A navigation scanner rides on a short column above a driverless truck. The column must come off as a unit, and this part is its base. Positions are from the column's axis, x across the truck.

- Above: a square steel tube, 76.2 mm outside with a 4.76 wall, permanently joined to it.
- Below: a round steel seat, 7.94 mm thick, with four 6.6 mm holes at x ±62, y ±24. The arm under the seat is 110 mm wide, so screws can only be reached from below, beside the arm.
- Several sensor leads with their plugs rise into the tube through a 24 mm hole in the seat, 14 mm behind the axis.
- The head weighs 5 kg, with its centre 150 mm up, and sees shocks of 3 g. It must not work loose, or navigation drifts.
- 300 a year.

With access only from below, the threads belong in this part: M6 screws pass up through the seat and need no nuts on top.

A 7.94 mm plate gives 1.3 diameters of thread. With the seat it makes 15.9 mm, so a 16 mm screw ends practically flush on top.

A 3 g shock makes 5 kg x 29.4 m/s² x 0.15 m = 22 N m. Over the narrower 48 mm spacing that pulls each of two screws with 230 N, which is little for M6. Strength alone does not stop such short screws from turning out under vibration, so they go in with thread lock.

The outline is a plain disc of 152 mm. It leaves more than 6 mm of metal outside the threads and a wide flat all round the tube for its weld. The 24 mm lead hole repeats the one in the seat and lies wholly inside the tube.

S235 is laser-cut, tapped in a jig and tumbled, then welded and coated with the column, its threads plugged against the paint.

CAD program (CadQuery, mm):

```python
"""Column foot."""

import cadquery as cq

T8 = 7.94
DISC_D = 152
DISC_SCREWS = (124, 48)

hole = 6

result = (
    cq.Workplane("XY")
    .circle(DISC_D / 2)
    .pushPoints([(0, 14)])
    .circle(24 / 2)
    .extrude(T8)
    .faces(">Z")
    .workplane(origin=(0, 0, T8))
    .rarray(*DISC_SCREWS, 2, 2)
    .hole(hole)
)
```
